- Job: electrical contact between a drive tray's front cross member and the tray above, at least every 10 mm over some 90 mm of width.
- Datum, mm: drive centreline x = 0, front face of the cross member y = 0, underside z = 0.
- Cross member: top at z = 25, from y = 0 to a back face at y = 18 that leans 0.5 degrees forward. Its top rear edge has a 0.4 chamfer. At its left end a rail of the same height runs to the rear, with its inside at x = -51.1.
- In its top front edge are six notches, 7.8 wide, 1.8 front to back and 2.7 deep, at 16.4 pitch; the first starts at x = -51.6.
- A bezel, held by the two screws below, lies against the cross member's front and closes the notches there. From x = -22.8 to the right its lip reaches into them, with its top at z = 23.2.
- Air holes in the back face reach up to z = 22.7, between x = -21.6 and 28.6.
- Two 2.2 mm screws with 4.2 heads enter the back face at (x, z) = (-26.3, 20.6) and (35.3, 12.5).
- The tray above has its underside at z = 28.2, give or take 0.4. It passes from rear to front when this tray goes in, and from front to rear when this tray comes out or the upper one goes in.
- 500 insertions; 200,000 a year.

Stainless 301 spring strip, 0.1 mm thick, gives many light contacts from one progressive-die part. Eleven fingers at 8.2 pitch meet the 10 mm limit.

Each finger is an arch with a 3 mm crest radius. Its top stands at z = 28.8, so the tray above presses it by 0.6 mm. An arch 0.2 mm lower would be too low: if both trays' play goes the wrong way, the underside above is at z = 28.6 too, no press is left and contact is lost. At z = 28.8 there is 0.2 mm of press at worst. The hooks reach only 1.1 mm down, to clear the bezel's lip when the press is at its most, 1 mm. This needs a test.

The arch slopes on both sides, so the other tray can meet it from either end, and the front ends are free to slide, so nothing snags. Every other finger ends in a hook 7.4 wide that drops into a notch, with 1.35 mm of room to slide forward as the arch flattens. At 1 mm of press its end moves forward by about 1.1 mm, so it leans forward by only 0.2 mm; with a lean of 0.5 mm it would have 1.05 mm of room and meet the bezel. The five between end short and settle on the cross member's top when pressed.

At the rear the strip folds down over the back face. This flange stops at z = 22.8, just above the air holes, except for two ears, 6.2 wide, that reach down to the screws and are clamped under their heads.

The model, in FreeCAD:

```python
"""Finger strip. Eleven arched fingers; every other one has a hook that slides in a notch of the cross member. The bezel's screws hold its two ears."""

import FreeCAD as App
import Part
from FreeCAD import Vector
from math import cos, radians, tan

HEIGHT = 25
INSIDE = 101.9
MID = HEIGHT / 2
BEAM, WALL = 18, 1.5  # the cross member's depth and wall
DRAFT = 0.5
PLAY, GAP = 0.2, 0.5  # a running fit, and room between things that don't touch
LEDGE_T = 1
LEAF_T, LEAF_R, ARCH_R = 0.1, 0.6, 3
FINGERS, FINGER_X, FINGER_PITCH, SLIT, FINE_SLIT = 11, -51.8, 8.2, 0.8, 0.3
FINGER_ROOT, FINGER_CREST, FINGER_TIP, FINGER_HOOK = 14, 7.7, 1.6, 1.1
FINGER_RISE = 4.4  # to the corner of the middle line; the bent crest's top is at z = 28.8
FINGER_RADII = (LEAF_R, ARCH_R, LEAF_R, LEAF_R)
SLIT_Y = (2.8, 6.8, 14.5)
SHORT_FINGER_Y = 1.8
HEEL_NOTCH = 1.1
STRIP_FLANGE_Z, STRIP_EAR = 22.8, 6.2
BEZEL_SCREWS = [(-26.3, 20.6), (35.3, MID)]
SCREW_HOLE = 2.4


def slope(angle):
    return tan(radians(angle))


def span(x0, x1, y0, y1, z0, z1):
    """A block between two x, two y and two z."""
    return Part.makeBox(x1 - x0, y1 - y0, z1 - z0, Vector(x0, y0, z0))


def strip(x, middle, thickness, *radii):
    """The section of a strip along a middle line in y and z, bent to one inside radius for each corner."""
    points = [Vector(x, y, z) for y, z in middle]
    ways = [(b - a).normalize() for a, b in zip(points, points[1:])]

    # points of the bent middle line, each with its direction: an end, then start, middle and end of each bend
    line = [(points[0], ways[0])]
    for p, u, v, radius in zip(points[1:], ways, ways[1:], radii):
        r = radius + thickness / 2
        half = u.getAngle(v) / 2
        line += [
            (p - u * (r * tan(half)), u),
            (p + (v - u).normalize() * (r / cos(half) - r), (u + v).normalize()),
            (p + v * (r * tan(half)), v),
        ]
    line.append((points[-1], ways[-1]))

    left = [p + Vector(0, -w.z, w.y) * (thickness / 2) for p, w in line]
    right = [p - Vector(0, -w.z, w.y) * (thickness / 2) for p, w in line]
    right.reverse()

    section = []
    for side, other in ((left, right), (right, left)):
        for i in range(1, len(side) - 1, 3):
            section.append(Part.LineSegment(side[i - 1], side[i]))
            section.append(Part.Arc(side[i], side[i + 1], side[i + 2]))
        section.append(Part.LineSegment(side[-2], side[-1]))
        section.append(Part.LineSegment(side[-1], other[0]))
    return Part.Face(Part.Wire([s.toShape() for s in section]))


def beam_back(z):
    return BEAM - (z - LEDGE_T) * slope(DRAFT)


def finger_line():
    """The middle of the finger strip in y and z, from the hooks to the lower end of its ears."""
    top, low = HEIGHT + LEAF_T / 2, MID - STRIP_EAR / 2
    return [(FINGER_TIP - PLAY, top - FINGER_HOOK), (FINGER_TIP, top), (FINGER_CREST, top + FINGER_RISE), (FINGER_ROOT, top),
            (beam_back(top) + LEAF_T / 2, top), (beam_back(low) + LEAF_T / 2, low)]


right = FINGER_X + FINGERS * FINGER_PITCH
fingers = strip(FINGER_X, finger_line(), LEAF_T, *FINGER_RADII).extrude(Vector(right - FINGER_X, 0, 0))

# slits between the fingers, and the short fingers without a hook
slit_x = [FINGER_X + i * FINGER_PITCH for i in range(FINGERS + 1)]
for xs, width, y0, y1 in (
    (slit_x, SLIT, 0, SLIT_Y[0]),
    (slit_x[1:-1], FINE_SLIT, SLIT_Y[0], SLIT_Y[1]),
    (slit_x[1:-1], SLIT, SLIT_Y[1], SLIT_Y[2]),
    ([x + FINGER_PITCH / 2 for x in slit_x[1:-1:2]], FINGER_PITCH, 0, SHORT_FINGER_Y),
):
    fingers = fingers.cut([
        span(x - width / 2, x + width / 2, y0, y1, HEIGHT - 2 * FINGER_RISE, HEIGHT + 2 * FINGER_RISE)
        for x in xs
    ])

# notches in the heel
notch_z = HEEL_NOTCH - PLAY
fingers = fingers.cut([
    span(x - SLIT / 2, x + SLIT / 2, BEAM - HEEL_NOTCH, BEAM + HEEL_NOTCH, HEIGHT - notch_z, HEIGHT + notch_z)
    for x in slit_x[1:-1]
])

# the flange, with its two ears and their screw holes
waste = span(FINGER_X, right, BEAM - WALL, BEAM + WALL, 0, STRIP_FLANGE_Z)
for x, z in BEZEL_SCREWS:
    waste = waste.cut(
        span(x - STRIP_EAR / 2, x + STRIP_EAR / 2, BEAM - WALL, BEAM + WALL, z - STRIP_EAR / 2, STRIP_FLANGE_Z)
    )
fingers = fingers.cut(waste)
fingers = fingers.cut(
    span(FINGER_X, -INSIDE / 2, BEAM - WALL, BEAM + WALL, 0, HEIGHT + GAP)  # the flange clears the left rail
)
fingers = fingers.cut([
    Part.makeCylinder(SCREW_HOLE / 2, 2 * WALL, Vector(x, BEAM - WALL, z), Vector(0, 1, 0))
    for x, z in BEZEL_SCREWS
])

result = fingers.removeSplitter()
Part.show(result)
```
